The left wing of a survey drone is a shell of two 1 mm skins that ends open. It needs an end cap that closes it smoothly and takes the knocks of handling. At the open end:

- The chord inside the skins is 49 mm.
- The outside of the skins reaches 2 mm ahead of this chord at the nose, where the sweep makes the 1 mm skin deeper, and 0.7 mm behind it at the tail.
- The upper skin's inner face rises up to 4.5 mm above the chord line, and the lower one drops up to 1.4 mm below it.
- The section is largest here at its inboard side: the wing's chord grows toward the root.
- The leading edge already sweeps back by about 60 degrees from the span.
- The wingspan limit leaves 14 mm beyond the skins.

The cap stays on for good and is painted with the wing. It must stand sun and air of 0 to 30 °C. 100 a year.

A shape curved every way, a few grams in mass and needed 100 times a year, is work for sintering. I use PA12, which is tough enough for knocks, and paint it white.

The cap is 12 mm long, inside the 14 mm allowed. Its first section matches the outside of the skins: it reaches 2 mm ahead of the inner chord and 0.7 mm behind it. An even 1 mm round the inner section would reach only 1 mm ahead and 0.2 mm behind, and the skins would stand 1 mm proud at the nose and 0.5 mm at the tail. The extra depth at the nose fades out over about the first 5 mm of the chord. From there the nose runs back 35 mm and the tail comes forward 6.5 mm, which carries on the leading edge's curve and leaves a blunt end about 10 mm long rather than a sharp point.

A spigot reaches 8 mm into the wing. It is a little smaller than the opening, which leaves room for glue. At the opening the gap is about 0.3 mm below the spigot and 0.7 mm or more above it, and it widens further in, so the glue must be a thickened epoxy that fills it. It can be straight because the wing grows wider inward. It stops at 80 per cent of its chord, since behind that it would be too thin to be of use. The whole piece is solid: hollowing it would save next to nothing and would trap powder.

The model, in CadQuery:

```python
"""Left wing tip.

x points forward, y out along the wing from the drone's middle, and z up from the chord line; the skins' open end is at y = 1236.
"""

import math
import cadquery as cq

BOND = 0.15  # glue line
SKIN = 1
WING_TE = -130
INCIDENCE = 2
TE_SWEEP = 2.7
ROOT_Y, ROOT_LE = 70, 145  # constant chord inside the pod
BREAK_Y = 430
BREAK_LE = 109
OUTER_PLAN = [(BREAK_Y, BREAK_LE), (700, 74), (800, 58), (900, 40), (1000, 16), (1100, -15), (1160, -42), (1200, -70),
              (1222, -95), (1236, -119)]  # y, leading edge
TIP_Y, TIP_CAP = OUTER_PLAN[-1][0], 12  # where the skins end, and the cap beyond them
WING_UPPER = [(0, 0), (0.0125, 0.019), (0.05, 0.044), (0.1, 0.063), (0.2, 0.084), (0.33, 0.092), (0.5, 0.084)], 0.68, 0.18
WING_LOWER = [(0, 0), (0.0125, 0.015), (0.05, 0.024), (0.13, 0.028)], 0.25, math.tan(math.radians(INCIDENCE))


def tan(degrees):
    return math.tan(math.radians(degrees))


def steps(a, b, count):
    return [a + (b - a) * k / count for k in range(count + 1)]


def table(rows, x):
    """The rows' values at x, on smooth curves that never overshoot them."""
    k = min(max(sum(row[0] <= x for row in rows) - 1, 0), len(rows) - 2)
    step = rows[k + 1][0] - rows[k][0]
    t, values = (x - rows[k][0]) / step, []
    for i in range(1, len(rows[0])):
        before, rate, after = ((rows[j + 1][i] - rows[j][i]) / (rows[j + 1][0] - rows[j][0])
                               for j in (max(k - 1, 0), k, min(k + 1, len(rows) - 2)))
        p, q = (2 * rate * other / (rate + other) if rate * other > 0 else 0 for other in (before, after))
        values.append(rows[k][i] + step * t * (p + t * (3 * rate - 2 * p - q + t * (p + q - 2 * rate))))
    return values


def curve(points):
    return cq.Edge.makeSpline([cq.Vector(*p) for p in points], parameters=list(range(len(points))), scale=False)


def foil_height(section, share):
    """Height of a section over its chord line, both in chords."""
    nose, straight, slope = section
    if share >= straight:
        return slope * (1 - share)
    rows = [*nose, *((s, slope * (1 - s)) for s in (straight, straight + 0.02, 1))]
    return table([(math.sqrt(s), h) for s, h in rows], math.sqrt(max(share, 0)))[0]


def foil_points(section, side, lead, trail, out=0.0, sweep=0.0, last=1.0):
    """(x, z) from the nose back, so far outside the skin's inner face."""
    chord, points = lead - trail, []
    for root in steps(0, math.sqrt(last), 28):
        rise = (foil_height(section, (root + 1e-4) ** 2) - foil_height(section, root ** 2)) / 1e-4
        nx, nz = rise / math.hypot(rise, 2 * root), 2 * root / math.hypot(rise, 2 * root)
        wall = out * math.hypot(1, nx * sweep * (1 - root ** 2))
        points.append((lead - chord * root ** 2 + wall * nx, side * (chord * foil_height(section, root ** 2) + wall * nz)))
    return points


def foil_ring(sections, y, lead, trail, out, last):
    """A whole section at y, cut off square at the share last of its chord."""
    upper, lower = (curve([(x, y, z) for x, z in foil_points(s, side, lead, trail, out, last=last)]) for s, side in zip(sections, (1, -1)))
    return cq.Wire.assembleEdges([upper, cq.Edge.makeLine(upper.endPoint(), lower.endPoint()), lower])


def skin_ring(sections, y, lead, trail, sweep):
    """The outside of both skins at their open end, deeper at the swept nose and drawn out at the tail."""
    edges = []
    for section, side in zip(sections, (1, -1)):
        points = [(x, y, z) for x, z in foil_points(section, side, lead, trail, SKIN, sweep)]
        points[-1] = trail - SKIN * 0.7, y, side * SKIN * 0.9
        edges.append(curve(points))
    return cq.Wire.assembleEdges([edges[0], cq.Edge.makeLine(edges[0].endPoint(), edges[1].endPoint()), edges[1]])


def wing_edges(y):
    """Leading and trailing edge at y."""
    if y > BREAK_Y:
        return table(OUTER_PLAN, y)[0], WING_TE - (y - BREAK_Y) * tan(TE_SWEEP)
    return ROOT_LE + (BREAK_LE - ROOT_LE) * max(abs(y) - ROOT_Y, 0) / (BREAK_Y - ROOT_Y), WING_TE


lead, trail = wing_edges(TIP_Y)
sections = WING_UPPER, WING_LOWER
sweep = (wing_edges(TIP_Y - 0.1)[0] - lead) * 10  # of the leading edge, per mm of span
rings = [(0.45 * TIP_CAP, 11, 0.3), (0.8 * TIP_CAP, 23, 2), (TIP_CAP, 34, 6)]  # out; nose back; tail forward
cap = cq.Solid.makeLoft([
    skin_ring(sections, TIP_Y + BOND, lead, trail, sweep),
    *(foil_ring(sections, TIP_Y + out, lead - back, trail + forward, SKIN, 1) for out, back, forward in rings)])
plug = cq.Solid.extrudeLinear(
    foil_ring(sections, TIP_Y + 1, lead - 3, trail + 3, -BOND, 0.8), [], cq.Vector(0, -9, 0))

result = cq.Workplane(obj=cap).union(cq.Workplane(obj=plug))
```
